This piece holds a small servo motor in a robot's wrist and lets the fitter tension its belt. Datum: motor axis on the seat's floor, z outward, x along the belt.

The seat is a pocket 54 mm long in x and 73 mm wide in y, with 6.5 mm corners. A motor room, 54 mm wide in y, opens through its floor. Four M3 threads, 8 mm deep, lie at x = ±16, y = ±31.5. The motor is 40 mm square and comes from below. Its flange face must be at z = 8; it has a 30 mm pilot, 2.5 mm high, and four M3 threads on a 46 mm circle, on the diagonals. A pulley 51 mm across turns from z = 12. A cover closes the pocket at z = 8, except over a belt room 56 mm wide in y, centred on the motor axis.

The motor needs ±2 mm of travel in x. It weighs 0.62 kg, gives 0.32 Nm, and is bonded to the housing through this piece. Build rate: 600 a year.

The motor's face is 8 mm above the seat and the pulley only 4 mm above that face, so the plate becomes a bridge. Its web is 3 mm thick and ends at z = 11, 1 mm under the pulley. Two feet, 4 mm thick, rest on the seat, where their screw heads, 3 mm high, end 1 mm under the cover. Between the feet the bridge is 52 mm wide, which leaves 2 mm a side in the belt room.

I mill it from 6061 flat bar in two set-ups. A channel 41 mm wide takes the motor, and a 30 mm bore centres its pilot. The motor's screws are countersunk, since raised heads would meet the pulley.

The outline is 50 × 72.6 mm. That leaves 2 mm at each end of the pocket for tensioning, and 0.2 mm a side to guide the plate. The foot slots are 7.4 × 3.4 mm and give the same ±2 mm. The aluminium stays bare, so that it conducts between motor and housing.

CAD program (CadQuery, mm):

```python
"""Motor plate."""

import cadquery as cq

LEAD_IN = 0.5
CLEAR = {3: 3.4, 4: 4.5, 5: 5.5, 6: 6.6, 8: 9, 10: 11, 16: 17.5}

WRIST_MOTOR = {"size": 40, "circle": 46, "screw": 3, "pilot": 30}
PLATE_SUNK = 8
PLATE_SCREWS = [(x, y) for x in (-16, 16) for y in (-31.5, 31.5)]
PANEL = 3
PLATE_HIGH, PLATE_FOOT, PLATE_SLIDE = PLATE_SUNK + PANEL, 4, 2

plate = cq.Workplane("XY").rect(2 * 25, 2 * 36.3).extrude(PLATE_HIGH).edges("|Z").fillet(6.5)

# motor channel
channel = cq.Workplane("XY").rect(2 * 38, WRIST_MOTOR["size"] + 1).extrude(PLATE_SUNK)
plate = plate.cut(channel)

# pilot
plate = (
    plate.faces(">Z")
    .workplane(origin=(0, 0, PLATE_HIGH))
    .hole(WRIST_MOTOR["pilot"])
    .edges(cq.selectors.NearestToPointSelector((0, 0, PLATE_SUNK)))
    .chamfer(LEAD_IN)
)

# upper and lower foot
feet = (
    cq.Workplane("XY", origin=(0, 0, PLATE_FOOT))
    .pushPoints([(0, 38), (0, -38)])
    .rect(2 * 38, 50 - 26)
    .extrude(PLATE_HIGH - PLATE_FOOT)
)
plate = plate.cut(feet)

# slots
slots = (
    cq.Workplane("XY")
    .pushPoints(PLATE_SCREWS)
    .rect(CLEAR[3] + 2 * PLATE_SLIDE, CLEAR[3])
    .extrude(PLATE_HIGH)
    .edges("|Z")
    .fillet(1.6)
)
plate = plate.cut(slots)  # to tension the belt

# motor screws, each with a 90 degree countersink of twice its diameter
plate = (
    plate.faces(">Z")
    .workplane(origin=(0, 0, PLATE_HIGH))
    .polarArray(WRIST_MOTOR["circle"] / 2, 45, 360, 4)
    .cskHole(CLEAR[WRIST_MOTOR["screw"]], 2 * CLEAR[WRIST_MOTOR["screw"]], 90, depth=PANEL + 1)
)

result = plate
```
